This is the silver front half of a toy robot's hollow oval head; 200,000 a year. Datum: head centre, on the joint plane y = 0, front toward −y, z up.

- Rear half: same joint outline, 36.6 wide and 32.2 high. It has 1.6 mm holes, 2.8 deep, at (x, z) = (0, 13) and (±10, −9.8), and half of two horns: root (±9.8, 12.3), tilted 28° outward, 5 across, 2.7 high.
- Ear caps: 11 across, on faces at x ±18.3. Their 3 mm stems end in 5.4 mm flanges, outer faces at x ±16.15.
- Neck: 8 mm barrel from below. Its flange is 1.2 thick, 9.6 across flats, underside at z −13.2. Small crush ribs on it reach 10.0 across and 1.45 above that underside.
- Black face piece, put in from the front. Its edge aims at the datum and meets the skin at (0, 9.9), (±10.3, 8.2), (±16.6, 3.3), (±17.8, −0.6), (±14.7, −7.2), (±6.6, −12.2), (0, −13.2).

The head is pulled with 10 N and falls 0.8 m.

The half must join the rear, trap ears and neck, and seat the face piece. ABS is tough enough for a toy that falls, takes solvent and paint, and moulds along y.

The wall is 1.5 mm, and the skin leans 1.5° from the joint so that it leaves the mould. The face opening narrows toward the head's centre, so the face piece stops by itself at the right depth. Its outer rim has a 0.25 mm radius.

Three 1.5 mm pins, 2.2 long with chamfered ends, enter the rear's 1.6 mm holes and line up the halves for bonding. They stand on posts 2 mm wide at the joint, little more than the pins need. That is still thicker than the 1.5 mm skin, where a rib is usually kept to about 0.9 mm, so sink marks are likely over the posts and may show through the silver. The first mouldings must be judged painted.

Each ear seat is 2 mm thick, from x 16.3 to 18.3, and leaves the cap's flange 0.15 mm. The neck's flange slides into a groove 9.8 wide and 1.35 high, whose sides stop the head from turning. The groove squeezes the flange's crush ribs by 0.1 mm, which takes up the play.

CAD program (CadQuery, mm):

```python
"""Head front."""

import math
import cadquery as cq

SIDES = (1, -1)  # left, right
DRAFT = 1  # degrees, on ribs, bosses and pockets
LEAN = 1.5  # degrees by which a skin leans in from its seam
WALL = 1.5  # shells
RIB = 1.2  # inner walls
FIT = 0.1  # between pieces that locate each other
PLAY = 0.15  # where a piece is trapped between two others
LEAD = 0.3  # lead-in chamfers
PAST = 1.3  # how far a shell's hollow reaches over the seam
HEAD_Z, HEAD_HALF_W, HEAD_HALF_H = 74.2, 18.5, 16.1
HEAD_DEPTH = 14
HEAD_FULL = (2.7, 2.5)  # from above and from the side; 2 would be an ellipse
VISOR = [(0, 9.9), (5.9, 9.5), (10.3, 8.2), (13.9, 6.2), (16.6, 3.3), (17.8, -0.6), (17, -4), (14.7, -7.2), (11, -10.1), (6.6, -12.2), (0, -13.2)]  # its rim, (x, z)
VISOR_RIM_R = 0.25
HORN_AT, HORN_TILT, HORN_D, HORN_H, HORN_TIP, HORN_BLEND = (9.8, 12.3), 28, 5, 2.7, 0.5, 1
EAR_D = 11
EAR_X = 18.3
EAR_SEAT_X, EAR_STEM_D, EAR_FLANGE_D = 16.3, 3, 5.4
HEAD_PINS, HEAD_PIN_D, HEAD_PIN_H = [(0, 13), (10, -9.8), (-10, -9.8)], 1.5, 2.2
NECK_D = 8
NECK_FLATS = 9.6
NECK_LIP_W = 1
NECK_LIP_T = 1
NECK_HIGH = 61


def tan(degrees):
    return math.tan(math.radians(degrees))


def half_section(z, half_w, depth, full, y=0.0):
    """Half an outline at height z, from the seam at y out to depth; it leans in from the seam, for draft."""
    lean, points = tan(LEAN) * abs(depth), []
    for k in range(13):
        c, s = math.cos(k * math.pi / 12), math.sin(k * math.pi / 12)
        r = (abs(c) ** full + abs(s) ** full) ** (-1 / full)
        points.append(cq.Vector(r * c * (half_w - lean * r * s), y + r * s * depth, z))
    ways = [cq.Vector(-lean, way * depth, 0) * (math.pi / 12) for way in (1, -1)]
    curve = cq.Edge.makeSpline(points, tangents=ways, parameters=[float(k) for k in range(13)], scale=False)
    return cq.Wire.assembleEdges([curve, cq.Edge.makeLine(points[-1], points[0])])


def half_loft(rows, full, inset=0.0, past=0.0, count=24):
    """A smooth half body through rows (z, half width, depth), inset under its skin and reaching past its seam."""
    rail, sections = cq.Edge.makeSpline([cq.Vector(*row) for row in rows]), []
    for k in range(count + 1):
        (z, half_w, depth), way = rail.positionAt(k / count).toTuple(), rail.tangentAt(k / count)
        rise, shrink = (inset * v / math.hypot(way.x, way.y) for v in (way.y, way.x))
        sections.append(half_section(z + rise, half_w - shrink, -(depth - shrink + past), full, past))
    return cq.Solid.makeLoft(sections)


def neck_seat(z, grow=0.0):
    """Outline of a flat seat at z for the neck's flange, which slides into two grooves above it."""
    groove = RIB + PLAY
    outer = NECK_FLATS / 2 + FIT + RIB + grow
    inner = NECK_FLATS / 2 + FIT - grow
    lip = NECK_FLATS / 2 - NECK_LIP_W - grow
    top = z + groove + NECK_LIP_T + grow
    under = z + groove - grow
    right = [(outer, z - 5 - grow), (outer, top), (lip, top), (lip, under), (inner, under), (inner, z + grow)]
    return right + [(-x, y) for x, y in reversed(right)]


def head_row(x):
    """Half height and depth of the head at x: an ellipse from the front, fuller from above."""
    out, full = abs(x) / HEAD_HALF_W, HEAD_FULL[0]
    return HEAD_HALF_H * math.sqrt(1 - out ** 2), HEAD_DEPTH * (1 - out ** full) ** (1 / full)


def egg(inset=0.0, past=0.0):
    """One half of the head as a solid, lofted from ear to ear; its ends lie in the ears' collars."""
    xs = [HEAD_HALF_W * math.sin(math.radians(a)) for a in range(-80, 81, 10)]
    body = half_loft([(x, *head_row(x)) for x in xs], HEAD_FULL[1], inset, past, 20)
    return cq.Workplane(obj=body.rotate(cq.Vector(0, 0, 0), cq.Vector(0, 1, 0), 90))


def face_y(x, z):
    """How far the face stands before the seam at x, z."""
    (half_h, depth), full = head_row(x), HEAD_FULL[1]
    return depth * (1 - abs(z / half_h) ** full) ** (1 / full)


def visor_cone():
    """The visor's seat: rays from the head's centre through the visor's rim."""
    def outline(y):
        half = [(x * y / face_y(x, z), z * y / face_y(x, z)) for x, z in VISOR]
        points = half + [(-x, z) for x, z in half[-2:0:-1]]
        return cq.Wire.assembleEdges([cq.Edge.makeSpline([cq.Vector(x, -y, z) for x, z in points], periodic=True)])
    return cq.Workplane(obj=cq.Solid.makeLoft([outline(2), outline(30)], True))


def horn(s):
    half = (
        cq.Sketch()
        .polygon([(0, 0), (HORN_D / 2, 0), (HORN_TIP / 2, HORN_H), (0, HORN_H), (0, 0)])
        .vertices(">XY")
        .fillet(HORN_TIP / 2)
    )
    return (
        cq.Workplane("XZ")
        .placeSketch(half)
        .revolve(360, (0, 0, 0), (0, 1, 0))
        .rotate((0, 0, 0), (0, 0, 1), 30)
        .rotate((0, 0, 0), (0, 1, 0), s * HORN_TILT)
        .translate((s * HORN_AT[0], 0, HORN_AT[1]))
    )


# the hollow, less the seats of neck and ears and the posts of the pins
deep = 12
spread = deep * tan(DRAFT)
post_w = HEAD_PIN_D + 0.5
room = egg(WALL, PAST)
for x, z in HEAD_PINS:
    angle = math.atan2(z, x)
    room = room.cut(
        cq.Workplane("XZ", origin=(x + 2 * math.cos(angle), 0, z + 2 * math.sin(angle)))
        .slot2D(4 + post_w, post_w, math.degrees(angle))
        .workplane(offset=deep)
        .slot2D(4 + post_w + 2 * spread, post_w + 2 * spread, math.degrees(angle))
        .loft()
    )
room = room.cut(
    cq.Workplane("XZ")
    .polyline(neck_seat(NECK_HIGH - HEAD_Z)).close()
    .workplane(offset=deep)
    .polyline(neck_seat(NECK_HIGH - HEAD_Z, spread)).close()
    .loft()
)
for s in SIDES:
    room = room.cut(
        cq.Workplane("XZ", origin=(s * (EAR_SEAT_X + 1), 0, 0))
        .rect(2, EAR_FLANGE_D + 1)
        .workplane(offset=deep)
        .rect(2 + 2 * spread, EAR_FLANGE_D + 1 + 2 * spread)
        .loft()
    )

# the half with its horns and collars
front = cq.Workplane("XZ").rect(60, 60).extrude(30)
shell = egg()
for s in SIDES:
    shell = shell.union(horn(s).intersect(front))
    root = (s * HORN_AT[0], -HORN_D / 2, HORN_AT[1])
    shell = shell.edges(cq.selectors.NearestToPointSelector(root)).fillet(HORN_BLEND)
    collar = cq.Workplane("YZ", origin=(s * (EAR_X - 2.5), 0, 0)).circle(EAR_D / 2).extrude(s * 3)
    shell = shell.union(collar.intersect(front))
for s in SIDES:  # the collars' faces, which fall off by the draft
    shell = shell.cut(
        cq.Workplane("XY")
        .polyline([
            (s * EAR_X, 1),
            (s * EAR_X, 0),
            (s * (EAR_X - 8 * tan(DRAFT)), -8),
            (s * (EAR_X + 2), -8),
            (s * (EAR_X + 2), 1),
        ])
        .close()
        .extrude(EAR_D, both=True)
    )
shell = shell.cut(room)

# neck and ear stems
shell = shell.cut(
    cq.Workplane("XY", origin=(0, 0, -HEAD_HALF_H - 1))
    .circle(NECK_D / 2 + FIT)
    .extrude(NECK_HIGH - HEAD_Z + 0.5 + HEAD_HALF_H + 1)
)
shell = shell.cut(
    cq.Workplane("YZ", origin=(-EAR_X - 1, 0, 0))
    .circle((EAR_STEM_D + FIT) / 2)
    .extrude(2 * EAR_X + 2)
)

# pins
pins = (
    cq.Workplane("XZ")
    .pushPoints(HEAD_PINS)
    .circle(HEAD_PIN_D / 2)
    .extrude(-HEAD_PIN_H)
    .faces(">Y")
    .edges()
    .chamfer(LEAD)
)
shell = shell.union(pins)

# visor
shell = shell.cut(visor_cone())
rim = max(shell.edges().vals(), key=lambda e: e.Length())
shell = shell.newObject([rim]).fillet(VISOR_RIM_R)

result = shell
```
